In a pneumatic milling fixture, a bar pulls the clamp plate down from below. This part sits on the bar's upper end and passes the pull to the plate.

- It lies in a recess in the plate's top, 22 mm across and 5 mm deep. The floor has an 11.5 mm hole.
- The bar's 10 mm neck ends level with that floor when clamped and has an M6 thread, 13 mm deep.
- The bar may stand up to 0.75 mm off the hole's centre, and the part must still slide freely on the floor.
- Pull 271 N, 543 N at worst; the plate is aluminium.
- It may not stand above the plate, since the cutter's holder passes close over it.
- It comes off whenever the plate is removed.
- Cutting emulsion; 120 a year.

A plain disc does this, 20 mm in diameter and 4.5 mm thick. With the bar 0.75 mm off centre it still has 0.25 mm to the recess wall, and at least 3.5 mm of its width rests on the floor. Centred, it covers 210 mm², so 543 N presses on the aluminium with only 2.6 MPa.

One countersunk M6 screw holds it, because a raised head would stand above the plate. The countersink is 13.44 mm across and leaves about 1 mm of straight hole beneath. The disc's top ends 0.5 mm below the plate's.

42CrMo4, turned from bar and blackened, keeps that thin seat firm under repeated tightening. The underside is faced in a second chucking, since it slides on the plate, and the upper rim has a 0.5 mm chamfer.

CAD program (CadQuery, mm):

```python
"""Draw cap."""

import cadquery as cq

EDGE = 0.5  # chamfer on the upper rim
CLEARANCE = {4: 4.5, 5: 5.5, 6: 6.6}
SUNK_HEAD = (13.44, 4)  # ISO 10642 M6: across, key
CAP_D = 20
CAP_T = 4.5
CAP_M = 6

result = (
    cq.Workplane("XY")
    .circle(CAP_D / 2)
    .extrude(CAP_T)
    .faces(">Z")
    .edges()
    .chamfer(EDGE)
    .faces(">Z")
    .workplane()
    .cskHole(CLEARANCE[CAP_M], SUNK_HEAD[0], 90)
)
```
